- What it does: finishes the port end of a toothbrush-shaped crosspiece on a model boat, as the coloured rubber tip would on a real brush.
- Mating face: flat and upright on the crosspiece, about 16 mm long and up to 7 mm high, rounded in outline. Datum is this face.
- A 3 mm peg leaves the face about 9 mm from its inboard end. It leans 62° from the face's normal, outwards and slightly down, and stands 5.5 mm out along its own axis.
- The surface should run on smoothly from the crosspiece.
- Loads: only knocks against the bank.
- Splashes and sun.
- Quantity: 1 a year.

This is a trim piece, so it has to match in shape and stay on. Blue resin printing gives a smooth surface and needs no tool. The pad stands on its glued face while it prints, which keeps the side opposite free of support marks. The tip hangs about 5.5 mm beyond that face, and the nubs on its front edge start in mid-air, so a few fine supports go there and their marks are sanded off.

The body carries the crosspiece's rounded section on to a blunt tip, about 22 mm long in all. A blind hole of 3.3 mm follows the peg's slant and leaves 0.15 mm for glue all round. The pad therefore slides on along the peg, not square to the face, and a knock is taken by the peg as well as by the glue.

Five small half-round nubs of 0.6 mm radius run along the front edge near the tip, as brush makers mould them.

The model, in FreeCAD:

```python
"""Head pad, drawn where it sits on the boat: x runs aft, y to starboard, z up from the table. Its mating face lies at x = 2.6, not at the origin."""

import math
import FreeCAD as App
import Part
from FreeCAD import Vector

BRUSH_FULLNESS = 2.5  # 2 is an ellipse
CROSS_ROWS = [  # along y, angled head to tail
    (-88, 10, 47.6, 1.6, 1.4), (-87, 9.4, 48, 4.2, 3.6), (-83, 6.8, 50.2, 7.4, 5.6), (-74, 1.6, 54.2, 10, 7),
    (-62, -5, 57.2, 11, 7.4), (-48, -8.5, 58.8, 12, 8), (-25, -9, 62, 11, 7.4), (0, -10, 66, 10, 7),
    (25, -9, 62, 11, 7.4), (48, -8.5, 58.8, 12, 8), (66, -7.5, 58, 12, 8), (76, -7, 58, 9.5, 6.6),
    (80, -6.8, 58, 5.5, 4), (81, -6.8, 58, 1.6, 1.4)]
PAD_FROM = 2.6  # the blue pad covers the cross brush's head aft of this x
PAD_PEG_D, PAD_PEG_GAP, PAD_PEG_FROM, PAD_PEG_TO = 3, 0.15, Vector(0, -71.3, 55.1), Vector(5.2, -80.3, 51.5)
NUB_R, NUB_COUNT, NUB_FROM, NUB_TO = 0.6, 5, Vector(3.4, -83.2, 51.1), Vector(6.4, -86.1, 49.3)


def sin(degrees):
    return math.sin(math.radians(degrees))


def cos(degrees):
    return math.cos(math.radians(degrees))


def evenly(rows, count):
    """Rows at even steps, on curves that pass through the given rows and never overshoot them."""
    steps = [math.dist(a, b) for a, b in zip(rows, rows[1:])]
    rates = [[(v - u) / h for u, v in zip(a, b)] for a, b, h in zip(rows, rows[1:], steps)]
    slopes = [rates[0], *([2 * p * q / (p + q) if p * q > 0 else 0 for p, q in zip(a, b)] for a, b in zip(rates, rates[1:])), rates[-1]]
    out = []
    for i in range(count):
        s, k = i * sum(steps) / (count - 1), 0
        while k < len(steps) - 1 and s > steps[k]:
            s, k = s - steps[k], k + 1
        t, h = s / steps[k], steps[k]
        out.append([(1 + 2 * t) * (1 - t) ** 2 * a + t * (1 - t) ** 2 * h * p + t * t * (3 - 2 * t) * b + t * t * (t - 1) * h * q
                    for a, b, p, q in zip(rows[k], rows[k + 1], slopes[k], slopes[k + 1])])
    return out


def oval(centre, half_width, half_height, fullness=2, count=16):
    """A smooth section across y."""
    points = []
    for k in range(count):
        c, s = cos(360 * k / count - 90), sin(360 * k / count - 90)
        r = (abs(c) ** fullness + abs(s) ** fullness) ** (-1 / fullness)
        points.append(centre + Vector(-half_width * r * c, 0, half_height * r * s))
    curve = Part.BSplineCurve()
    curve.interpolate(Points=points, PeriodicFlag=True, Parameters=[float(k) for k in range(count + 1)])
    return Part.Wire([curve.toShape()])


def cross_skin():
    sections = [oval(Vector(x, y, z), w / 2, d / 2, BRUSH_FULLNESS) for y, x, z, w, d in evenly(CROSS_ROWS, 48)]
    return Part.makeLoft(sections, True, False, False, 8)


def pad_peg(gap):
    along = PAD_PEG_TO - PAD_PEG_FROM
    return Part.makeCylinder(PAD_PEG_D / 2 + gap, along.Length + 2 * gap, PAD_PEG_FROM, along)


skin, peg_hole = cross_skin(), pad_peg(PAD_PEG_GAP)
pad = skin.common(Part.makeBox(20, 40, 40, Vector(PAD_FROM, -95, 35)))
nubs = [Part.makeSphere(NUB_R, NUB_FROM + (NUB_TO - NUB_FROM) * (k / (NUB_COUNT - 1))) for k in range(NUB_COUNT)]
pad = pad.multiFuse(nubs).removeSplitter()
pad = pad.cut(peg_hole)

result = pad
Part.show(result)
```
